A welded bellows, 46 mm outside with thin 316L diaphragms, seals the moving stem of a hand-cranked vacuum valve; this part closes its outer end on the stem, from which it must come off for service, 300 a year, to 2e-9 mbar l/s of helium. The stem is 16 mm across there, with a 20 mm shoulder below, a circlip groove 10 mm above that shoulder, and midway a 13 × 2 mm O-ring on a 13 mm groove floor. The part travels 30 mm with the stem inside a housing bored 47.5 mm, where a split PTFE ring, 4 mm long, 1.55 mm thick and 47.4 mm outside, must keep metal from metal; air presses it and the stem together toward the vacuum with 0.1 × π/4 × 36² ≈ 100 N, of which 0.1 × π/4 × (36² − 16²) ≈ 82 N is on the part itself, and the valve's body is baked at 150 °C.

The cap joins a bellows that must be welded to a stem that must come apart from it for service. It is therefore welded at one end and sealed on the stem by an O-ring. I turn it from 316L, to match the diaphragms.

Its lower end has a lip 0.4 mm thick, standing 2 mm out from a 42 mm root. A solid edge would draw the heat away and the thin diaphragm would burn before it melted.

The 16.06 mm bore squeezes the 2 mm cord to 1.53 mm, or 23%. Its mouth has a 0.8 mm chamfer, opening to 17.7 mm, so that it slides over the 17 mm O-ring without cutting it. The cap is 10 mm long, to fill the space between shoulder and circlip; air presses it on the shoulder.

The rim is 46.7 mm across, 0.4 mm clear of the housing all round. A groove 4.2 mm wide with a 44.3 mm floor lets the PTFE ring stand out and do the sliding.

The part in CadQuery (millimetres):

```python
"""Bellows cap. The ring in its rim guides the stem in the housing.

Drawn at its height in the valve: the stem's shoulder is at z = CAP_Z, and the bellows lies below it.
"""

import cadquery as cq

HOUSING_D = 76
HOUSING_BORE = 47.5
LIP = 2
BELLOWS_D = 46
CAP_Z = 64.5
CAP_T = 10
LIP_ROOT = BELLOWS_D - 4
LIP_T = 0.4
STEM_SEAT = 16
CAP_D = HOUSING_BORE - 0.8
CAP_BORE = STEM_SEAT + 0.06
CAP_EDGE = 0.8
GUIDE_RING_D, GUIDE_RING_L, GUIDE_RING_T, GUIDE_RING_Z = HOUSING_BORE - 0.1, 4, 1.55, CAP_Z + 4  # guide ring ISO 10766
GUIDE_RING_ROOT = GUIDE_RING_D - 2 * GUIDE_RING_T


def disc(diameter, length, z):
    return cq.Workplane("XY", origin=(0, 0, z)).circle(diameter / 2).extrude(length)


def ring(outside, bore, length, z):
    return cq.Workplane("XY", origin=(0, 0, z)).circle(outside / 2).circle(bore / 2).extrude(length)


cap = (
    disc(CAP_D, CAP_T - LIP, CAP_Z + LIP)
    .union(disc(LIP_ROOT, CAP_T, CAP_Z))
    .union(disc(BELLOWS_D, LIP_T, CAP_Z))
    .cut(ring(HOUSING_D, GUIDE_RING_ROOT, GUIDE_RING_L + 0.2, GUIDE_RING_Z - 0.1))
    .cut(disc(CAP_BORE, CAP_T, CAP_Z))
)
cap = cap.faces("<Z").edges(cq.selectors.RadiusNthSelector(0)).chamfer(CAP_EDGE)  # lead-in for the O-ring

result = cap
```
